- Brings a live 6 mm copper rod through a vacuum chamber's floor, with the seals and insulators round it.
- Datum: the rod's axis, floor top at z 0, up into the chamber.
- Floor: 12 mm thick, 14.2 mm hole, with a seat 19.2 x 1.5 mm in its top for a ring 15 x 2 mm.
- Below the floor come a 2.5 mm washer and a 7 mm nut, then 1.5 mm of air and a coupling nut that needs 7 mm of thread. Both nuts are M14 x 1.
- Round the rod, from the top: an insulating bush, 7.9 mm outside, with a shoulder 9.9 x 3 mm; a seal ring 5.5 x 2.5 mm in 3 mm of length; a pressure ring, 9.9 mm outside, entering 8 mm.
- A crucible stands 14.5 mm from the axis; a live post begins at z 12.
- Coupling nut: 2.5 N m. Vacuum, ethanol, up to 140 °C.
- 120 a year.

Two seals meet in this part: one under its head, one round the rod. Both have to be smooth and square to the thread, so seal face, thread and gland are turned in one chucking, from 304, which stands ethanol and gives off little gas.

- **Head, 26 x 4 mm:** covers the ring's seat by at least 2.4 mm, and stays 1.5 mm from the crucible. Two flats, 24 mm apart, hold it while the nut below is tightened.
- **Shank to z -30:** floor, washer, nut, gap and coupling nut add up to 12 + 2.5 + 7 + 1.5 + 7 mm.
- **Upper bore, 8 mm:** keeps the steel 1 mm from the live rod, with the bush between.
- **Gland, 10 mm across and 14 mm deep:** holds shoulder, ring and pressure ring (3 + 3 + 8 mm). The 2 mm between rod and wall squeezes the 2.5 mm cord by a fifth. The step at its top stops the bush from being drawn into the chamber.
- **Mouth, 10.8 mm:** takes in the 10.5 mm ring without cutting it.

CAD program (OpenSCAD, mm):

```openscad
// Feedthrough housing. Its head closes the seat of a ring in the floor, inside the chamber; the gland opens downward.

$fn = 96;
eps = 0.01;

EDGE = 0.3;
THREAD_LEAD = 0.7;
FEED_THREAD = 14;
FEED_HEAD_D = 26;
FEED_HEAD_AF = 24;
FEED_HEAD_T = 4;
FEED_END = -30;
FEED_BORE = 8;
FEED_GLAND = 10;
FEED_STEP = -16;

// A round length along z, with both edges broken.
module bar(d, z0, z1, edge) {
    r = d / 2;
    rotate_extrude()
        polygon([[0, z0], [r - edge, z0], [r, z0 + edge],
                 [r, z1 - edge], [r - edge, z1], [0, z1]]);
}

// What the mill takes off for two spanner flats.
module flats(af, z0, z1) {
    for (y = [-af, af])
        translate([-af, y - af / 2, z0 - eps])
            cube([2 * af, af, z1 - z0 + 2 * eps]);
}

// A hole along z that goes through, with both mouths chamfered.
module sunk(d, z0, z1, edge = EDGE) {
    r = d / 2;
    rotate_extrude()
        polygon([[0, z0 - eps], [r + edge, z0 - eps], [r + edge, z0], [r, z0 + edge],
                 [r, z1 - edge], [r + edge, z1], [r + edge, z1 + eps], [0, z1 + eps]]);
}

// The gland's bore, with a tapered mouth at the lower end.
module gland() {
    r = FEED_GLAND / 2;
    rotate_extrude()
        polygon([[0, FEED_END - eps], [r + 0.4, FEED_END - eps], [r + 0.4, FEED_END],
                 [r, FEED_END + 1.1], [r, FEED_STEP], [0, FEED_STEP]]);
}

difference() {
    union() {
        bar(FEED_THREAD, FEED_END, FEED_HEAD_T, THREAD_LEAD);
        bar(FEED_HEAD_D, 0, FEED_HEAD_T, EDGE);
    }
    gland();
    sunk(FEED_BORE, FEED_STEP, FEED_HEAD_T);
    flats(FEED_HEAD_AF, 0, FEED_HEAD_T);
}
```
